This housing covers a field robot's cutter, carries its motor and hangs between hull walls 372 mm apart. The datum is the spindle at the motor's seat, in mm. The motor has a 60 spigot and four M8 screws on a 72 square. Its cutter sweeps a 330 circle, and the lowest bolt head is 65 down. Lifting brackets stand on top, 83 behind and 135.5 to each side. A 20 round toe bar crosses 305.5 ahead, 60 down. Runners under both sides have their upper faces 75 down from 115 behind to 240 ahead, rising to 40 down at 176 behind and 58 down at 292 ahead. A contact strip needs three M5 holes, 130 apart and 24 down, 307 ahead; a rubber flap three M6, 140 apart and 18 down, 182 behind. Stones hit it, and cuttings must leave at the rear. Five a year.

A tray folded from one 3 mm S235 sheet gives the top and all four walls, and the brackets, runners and bar weld to it. At 356 mm wide it clears each hull wall by 8 mm, and its inside clears the cutter's circle by 10 mm.

The walls differ by job. The sides go 75 mm down, 10 mm below the lowest rotating bolt head, and their lower edges follow the runners so that these can be welded along them. The front wall stops at 50 mm, where the toe bar's top begins; the side walls are hollowed to cradle the bar's ends. The rear wall is only 28 mm deep, which leaves the way open for cuttings and stumps under the flap.

A 60.4 mm hole centres the motor. All holes are cut in the flat, and the corners are relieved for folding.

The model, in OpenSCAD:

```openscad
// Mower deck.

$fn = 96;
eps = 0.01;

// directions for holes
DOWN = [180, 0, 0];
FWD = [0, 90, 0];
AFT = [0, -90, 0];
SIDES = [-1, 1];  // right, left
CLEAR = [[3, 3.4], [4, 4.5], [5, 5.5], [6, 6.6], [8, 9], [10, 11], [12, 13.5], [16, 17.5]];
MOWER_Z = 110;
MOWER_W = 356;
MOWER_T = 3;
MOWER_SKIRT = 75;
MOWER_ENDS = [-182, 307];  // from the spindle: the toe bar stands 150 ahead of the knives' tips
MOWER_LIP = 28;  // the rear lip ends level with the belly, so stumps and cuttings leave under the flap
TOE_D = 20;
TOE_Z = 50;
SKID_BEND = 10;
SKID_LINE = [[-176, -40], [-115, -MOWER_SKIRT], [240, -MOWER_SKIRT], [292, -58]];  // its upper face, from the top of the deck
EDGE_DROP = 24;
EDGE_STUD_Y = [-130, 0, 130];
FLAP_BOLT_Y = [-140, 0, 140];
FLAP_BOLT_DROP = 18;
CUTTER_BOLTS = 72;
CUTTER_SPIGOT = 60;

TOE_X = MOWER_ENDS[1] - MOWER_T / 2;

rear = MOWER_ENDS[0];
front = MOWER_ENDS[1];
length = front - rear;
relief = 2 * MOWER_T + 0.5;  // at the corners, between the flanges

function grid(dx, dy) = [for (a = SIDES, b = SIDES) [a * dx / 2, b * dy / 2, 0]];

function arc(centre, r, from, to, steps = 24) =
    [for (i = [0 : steps]) let (a = from + (to - from) * i / steps) centre + r * [cos(a), sin(a)]];

module holes(d, starts, way, depth) {
    for (p = starts)
        translate(p) rotate(way) translate([0, 0, -eps])
            cylinder(d = d, h = depth + 2 * eps);
}

// The section of a sheet with its top at y = 0 and a flange folded down at each end.
module folded(width, t, right_drop, left_drop) {
    right = [width / 2 - 2 * t, -2 * t];
    left = [-width / 2 + 2 * t, -2 * t];
    polygon(concat(
        [[width / 2, -right_drop]],
        arc(right, 2 * t, 0, 90),
        arc(left, 2 * t, 90, 180),
        [[-width / 2, -left_drop], [-width / 2 + t, -left_drop]],
        arc(left, t, 180, 90),
        arc(right, t, 90, 0),
        [[width / 2 - t, -right_drop]]
    ));
}

// The skirts follow the skids and cradle the toe bar.
module ramps() {
    rotate([90, 0, 0])
        linear_extrude(2 * MOWER_W, center = true) {
            offset(r = -SKID_BEND) offset(delta = SKID_BEND)
                polygon(concat(
                    [[rear, -MOWER_Z], [TOE_X, -MOWER_Z], [TOE_X, SKID_LINE[3][1]]],
                    [for (i = [3 : -1 : 0]) SKID_LINE[i]],
                    [[rear, SKID_LINE[0][1]]]
                ));
            translate([TOE_X, TOE_Z - MOWER_Z]) circle(d = TOE_D);
        }
}

// Top and side skirts; the ramps trim the lower edge.
module skirts() {
    difference() {
        translate([(rear + front) / 2, 0, 0])
            rotate([90, 0, 90])
                linear_extrude(length - 2 * relief, center = true)
                    folded(MOWER_W, MOWER_T, MOWER_SKIRT + eps, MOWER_SKIRT + eps);
        ramps();
    }
}

// Top, front flange and rear lip.
module ends() {
    translate([(rear + front) / 2, 0, 0])
        rotate([90, 0, 0])
            linear_extrude(MOWER_W - 2 * relief, center = true)
                folded(length, MOWER_T, MOWER_Z - TOE_Z - TOE_D / 2, MOWER_LIP);
}

module deck() {
    difference() {
        union() {
            skirts();
            ends();
        }
        holes(CUTTER_SPIGOT + 0.4, [[0, 0, 0]], DOWN, MOWER_T);
        holes(lookup(8, CLEAR), grid(CUTTER_BOLTS, CUTTER_BOLTS), DOWN, MOWER_T);
        holes(lookup(6, CLEAR), [for (y = FLAP_BOLT_Y) [rear, y, -FLAP_BOLT_DROP]], FWD, MOWER_T);
        holes(lookup(5, CLEAR), [for (y = EDGE_STUD_Y) [front, y, -EDGE_DROP]], AFT, MOWER_T);
    }
}

deck();
```
